- Gives a sideboard's outer door something to hang on, behind a broad front post.
- Datum: the post's rear face and its inner edge.
- Hinge face: square to the post, 14.5 inside its inner edge.
- Two hinge plates, 384 apart, each with two 6.3 mm Euro screws, 32 apart, 37 behind the datum and entering 10 mm. Plate and arm reach 64.5 back.
- Room: 70 back to a loose shelf, 92 from the hinge face to the end panel, 501 high.
- Load: 150 N on the door's handle draws the upper plate with 190 N, and each of its screws with about 255 N.
- Put in through the open front after the frame is glued; 800 a year.

Short, coarse screws under a prising load want solid wood, so the stile is oak with its grain upright. Their pull-out, which I estimate at 680 N or more, is still to be tested, since only 10 mm of thread is in the wood.

The hinge sets the depth: 66 mm backs the whole plate and arm and still clears the loose shelf. At 45 mm wide, 30.5 mm of the stile lies against the post for glue. The length is 480 mm, so the outermost screws sit 32 mm from the ends, where the wood is less likely to split, and the piece slips easily into the 501 mm opening.

Two 8 × 30 dowels, 256 mm apart and 30 mm from the hinge face, locate it on the post. The pattern is symmetrical about mid-length, so the same piece turned over serves the other side. It is planed strip, bored in a jig.

CAD program (OpenSCAD, mm):

```openscad
// Hinge stile. The origin is on the hinge face, in the plane of the post's rear face, at mid-length.
// The post's inner edge is at X = 14.5, and Y points back into the cabinet.

$fn = 96;
eps = 0.01;

BOTTOM = -1;
TOP = 1;
LEVELS = [TOP, BOTTOM];
END_PLAY = 0.5;
DOWEL = [8, 30];
SYSTEM = 32;
SYSTEM_D = 5;
SYSTEM_SETBACK = 37;
HINGE_PITCH = 12 * SYSTEM;
PLATE_T = 3;
STILE_W = 45;
STILE_D = 66;
STILE_L = 480;
STILE_DOWEL_X = 30;
STILE_DOWEL_PITCH = 256;
EURO_SCREW = [6.3, 13];
PILOT = [[6.3, SYSTEM_D], [4, 2.8], [3.5, 2.5], [3, 2.1]];

STILE_DOWELS = [for (level = LEVELS) [STILE_DOWEL_X, level * STILE_DOWEL_PITCH / 2]];
PLATE_SCREWS = [
    for (hinge = LEVELS)
        for (level = LEVELS)
            [SYSTEM_SETBACK, hinge * HINGE_PITCH / 2 + level * SYSTEM / 2]
];

module sockets() {
    for (p = STILE_DOWELS)
        translate([p[0], -eps, p[1]])
            rotate([-90, 0, 0])
                cylinder(d = DOWEL[0], h = DOWEL[1] / 2 + END_PLAY + eps);
}

// the screws pass through the hinge plate before they reach the stile
module pilots() {
    for (p = PLATE_SCREWS)
        translate([-eps, p[0], p[1]])
            rotate([0, 90, 0])
                cylinder(d = lookup(EURO_SCREW[0], PILOT), h = EURO_SCREW[1] + END_PLAY - PLATE_T + eps);
}

difference() {
    translate([0, 0, -STILE_L / 2])
        cube([STILE_W, STILE_D, STILE_L]);
    sockets();
    pilots();
}
```
